Cleaners lift a robot's full dirt bin by a handle that otherwise lies flat in the lid. Datum: the pivot axis at the lid's middle; the handle points to the rear when folded.

- Load: bin and dirt weigh 2.4 kg; allow 70 N for a jerk.
- Swing: from flat to 90° upright.
- Hinges: two fixed knuckles, 8 mm wide, centred 57.5 mm to each side, bored 2.7 mm for pins 2.5 mm thick and 16 mm long. They stand on strips that begin 3.4 mm ahead of the axis and stop the arms when upright.
- Recess in the lid: 133 mm wide, its floor 3.6 mm below the axis. Ahead of the folded grip the floor drops into a finger well, 88 mm wide and 15 mm deep. The folded handle should rise no more than 4 mm above the axis.
- A gloved hand, about 90 mm across four fingers, must fit.
- White, pleasant to hold, no loose pins.
- 3,000 a year.

The recess allows little height, so the handle is a flat bow, 6.6 mm thick and 132 mm wide, and gets its strength from width. The grip is 30 mm deep in the direction of the pull. At 70 N over a 115 mm span it bends with 2 N m, only about 3 MPa.

Glass-filled nylon, injection moulded, keeps the thin bow stiff and the pin holes firm. The underside is hollowed to 2.5 mm walls, with two ribs along the grip, so that it cools evenly. The upper edges are bevelled for the hand. The lower edges are rounded to a radius of 1 mm, because the fingers pull on one of them when the handle is up, and a square one would press into them. The mould parts where this rounding ends, and the seam there must be free of flash. The opening is 98 mm wide, enough for gloved fingers.

Each arm is 17 mm wide and has a gap for its knuckle, 8.5 mm wide at the top and 8.3 mm at the underside, so the pin is held on both sides. The pin holes are 0.025 mm tight, and the pins turn in the knuckles instead. The arms' ends are rounded about the pivot, to swing clear of the recess floor.

The model, in FreeCAD:

```python
"""Bin handle."""

import math
import FreeCAD as App
import Part
from FreeCAD import Vector

THIN, WALL = 2.0, 2.5
DRAFT = 1.0
PIN_TIGHT = 0.025
SIDES = (1, -1)  # right, left


def rect(u0, u1, v0, v1, r=0):
    return [(u0, v0, r), (u1, v0, r), (u1, v1, r), (u0, v1, r)]


def both(half):
    """A symmetric outline from the corners of its right half."""
    return [*half, *((-x, y, r) for x, y, r in reversed(half))]


HANDLE_THICK = 6.6
HANDLE_X = (49, 66)
HANDLE_REACH = 78


def slope(degrees):
    return math.tan(math.radians(degrees))


def sketch(corners, h, inset=0):
    """A closed outline through counterclockwise corners (x, y, radius), drawn in by inset."""
    flat, count = [Vector(x, y, h) for x, y, r in corners], len(corners)
    runs = []
    for i, corner in enumerate(corners):
        a = (flat[i] - flat[i - 1]).normalize()
        b = (flat[(i + 1) % count] - flat[i]).normalize()
        point = flat[i] + Vector(0, 0, 1).cross(a + b) * (inset / (1 + a.dot(b)))
        if corner[2]:
            turn = math.atan2(a.cross(b).z, a.dot(b))
            r = corner[2] - math.copysign(1, turn) * inset
            reach, sag = r * math.tan(abs(turn) / 2), r / math.cos(turn / 2) - r
            runs.append([point - a * reach, point + (b - a).normalize() * sag, point + b * reach])
        else:
            runs.append([point])
    edges = []
    for run, following in zip(runs, runs[1:] + runs[:1]):
        if len(run) == 3:
            edges.append(Part.Arc(*run).toShape())
        edges.append(Part.LineSegment(run[-1], following[0]).toShape())
    return Part.Wire(edges)


def stack(corners, *levels):
    """A ruled loft through one outline at levels (height, inset)."""
    return Part.makeLoft([sketch(corners, h, inset) for h, inset in levels], True, True)


def pad(corners, h0, h1, inset=0, draft=DRAFT):
    """A drafted extrusion: full size at h0, narrower at h1."""
    return stack(corners, (h0, inset), (h1, inset + abs(h1 - h0) * slope(draft)))


(inner, outer), half = HANDLE_X, HANDLE_THICK / 2
shape = both([(outer, -HANDLE_REACH, 24), (outer, half, 0), (inner, half, 0), (inner, -48, 9)])
rounding = [(1 - half - math.cos(a), 1 - math.sin(a)) for a in map(math.radians, range(0, 91, 15))]  # the lower edges, to a radius of 1 for the fingers
handle = stack(shape, *rounding, (half - 1.6, 0.2), (half, 1.6))

hollow = both([(outer, -HANDLE_REACH, 24), (outer, -3.5, 0), (inner, -3.5, 0), (inner, -48, 9)])
ribs = [pad(rect(-outer, outer, y - THIN / 2, y + THIN / 2), half, -half - 2) for y in (-68, -58)]
handle = handle.cut(pad(hollow, -half - 1, half - WALL, WALL).cut(ribs))

envelope = Part.makeBox(140, 100 + half, 2 * (half + 0.01), Vector(-70, -100, -half - 0.01))
ends = [e for e in envelope.Edges if e.CenterOfMass.y > half - 0.001 and e.Length > 100]
handle = handle.common(envelope.makeFillet(half - 0.1, ends))

slots = [pad(rect(x - 4.3, x + 4.3, -half - 0.7, 5), 5, -5) for x in (s * (inner + outer) / 2 for s in SIDES)]
pins = [Part.makeCylinder((2.5 - PIN_TIGHT) / 2, outer - inner, Vector(s * (inner + 1), 0, 0), Vector(s, 0, 0)) for s in SIDES]
handle = handle.cut(slots + pins)

result = handle
Part.show(result)
```
